- The hinge pin of an arm's lifting joint, fixed in the boom while the link turns on it.
- Datum: the middle of the joint.
- Boom: two 10 mm side plates, outer faces at ±97, with bores of 25.
- Link: two bronze bushes that bear from 30 to 86.5 on each side. Their bore is about 24.95 once fitted.
- A 6 mm locking plate is screwed to the boom's outer face at +97. Its edge passes 7.1 from the pin's axis.
- Each bush must be greased from its own side, through an M6 nipple.
- Load: 40 kN across the pin, shared by both bushes.
- Under water with grit; 30 a year.

Each side plate takes 20 kN at 92 from the middle, and each bush acts at 58. The pin bends with 20 × 34 = 680 N m, which in a 24.9 diameter is about 450 MPa. That and the grit call for a hard, rust-resistant steel: 420, turned, hardened and ground.

At 24.9 it leaves about 0.05 in the bushes and goes in by hand. It runs from -101 to +111. The longer end holds a slot 6.2 wide, cut to 7 from the axis, where the locking plate drops in. That one flat stops the pin from turning and from sliding out, and 7.8 mm of full round, bored only for the nipple, remains beyond it.

A 5 mm grease way enters each end and meets a 3 mm cross hole at 62, near the middle of each bush. The two ways don't meet, so a blocked bush can't send its grease to the other.

The part in CadQuery (millimetres):

```python
"""Pivot pin."""

import cadquery as cq

SIDES = (-1, 1)
BOOM_W = 194
PIVOT_D = 25
PIN_PLAY = 0.1
KEEPER_T = 6
KEEPER_X = -22
KEEPER_W = 30

PIVOT_ENDS, GREASE_Z = (-BOOM_W / 2 - 4, BOOM_W / 2 + 14), 62

pin = (
    cq.Workplane("XY", origin=(0, 0, PIVOT_ENDS[0]))
    .circle((PIVOT_D - PIN_PLAY) / 2)
    .extrude(PIVOT_ENDS[1] - PIVOT_ENDS[0])
    .faces("<Z or >Z")
    .edges()
    .chamfer(1)
)

# the keeper's slot
pin = pin.cut(
    cq.Workplane("XY", origin=(KEEPER_X, 0, BOOM_W / 2))
    .box(KEEPER_W, 40, KEEPER_T + 0.2, centered=(True, True, False))
)

for way, end in zip(SIDES, PIVOT_ENDS):  # grease ways
    bore = (
        cq.Workplane("XZ")
        .polyline([
            (0, end),
            (6 / 2, end),
            (6 / 2, end - way * 8),
            (2.5, end - way * 8),
            (2.5, way * (GREASE_Z - 4)),
            (0, way * (GREASE_Z - 5.5)),
        ])
        .close()
        .revolve(360, (0, 0), (0, 1))
    )
    outlet = cq.Workplane("YZ", origin=(0, 0, way * GREASE_Z)).circle(3 / 2).extrude(PIVOT_D)
    pin = pin.cut(bore).cut(outlet)

result = pin
```
